Cold disinfectant mist has to rise from a robot's tank to a nozzle that a hand can turn or lift off. The pipe's lower end stands on a seat 758 mm above the floor, in a socket 70.9 mm across at the seat that widens further out for a foam seal; the nozzle has the same socket and rests on the upper end, with the centre of its mouth 57 mm and its highest point 84 mm above that end. The mouth must be at least 1.1 m above the floor and the robot no taller than 1.4 m. A hand on the nozzle may push sideways with 50 N, and 1,000 pipes a year are needed.

The two heights allow a length from 1,100 − 57 − 758 = 285 mm to 1,400 − 84 − 758 = 558 mm. At 410 mm the mouth stands at 1,225 mm and the top at 1,252 mm, well inside both limits.

A plain round tube is enough, because the sockets and their foam do the sealing and let the nozzle turn. An outside diameter of 70 mm leaves 0.45 mm a side at the seats.

PVC stands up to wet, diluted disinfectant and is sold as extruded pipe, so each part is one length sawn square at both ends, with no mould. The common metric sizes go from 63 to 75 mm, so pipe of 70 × 2 mm must be extruded to order, which takes a simple die; 1,000 pipes use 410 m a year. With a 2 mm wall it weighs about 0.25 kg. A push of 50 N at the nozzle's highest point bends it with at most 50 × 494 / 7,060 = 3.5 MPa, far below what PVC bears.

The part in build123d (millimetres):

```python
"""Mist pipe, upright, with its lower end on z = 0.

TANK_TOP and ELBOW_Z are heights above the atomizer's underside, which is 386 above the floor.
"""

from build123d import *

CUT = Mode.SUBTRACT
TANK_TOP = 366
PIPE_D = 70
PIPE_WALL = 2
COLLAR_SEAT = 6
ELBOW_Z = 802
ELBOW_LEG = 52
SOCKET_L = 35


def level(z):
    return Plane.XY.offset(z)


def circles(plane, d, spots=((0, 0),), bore=0):
    with BuildSketch(plane) as sketch:
        with Locations(*spots):
            Circle(d / 2)
            if bore:
                Circle(bore / 2, mode=CUT)
    return sketch.sketch


PIPE_Z = TANK_TOP + COLLAR_SEAT
PIPE_L = ELBOW_Z - ELBOW_LEG + SOCKET_L - 3 - PIPE_Z
outer = PIPE_D
bore = PIPE_D - 2 * PIPE_WALL
t = PIPE_L

with BuildPart() as ring:
    extrude(circles(level(0), outer, bore=bore), t)

result = ring.part
```
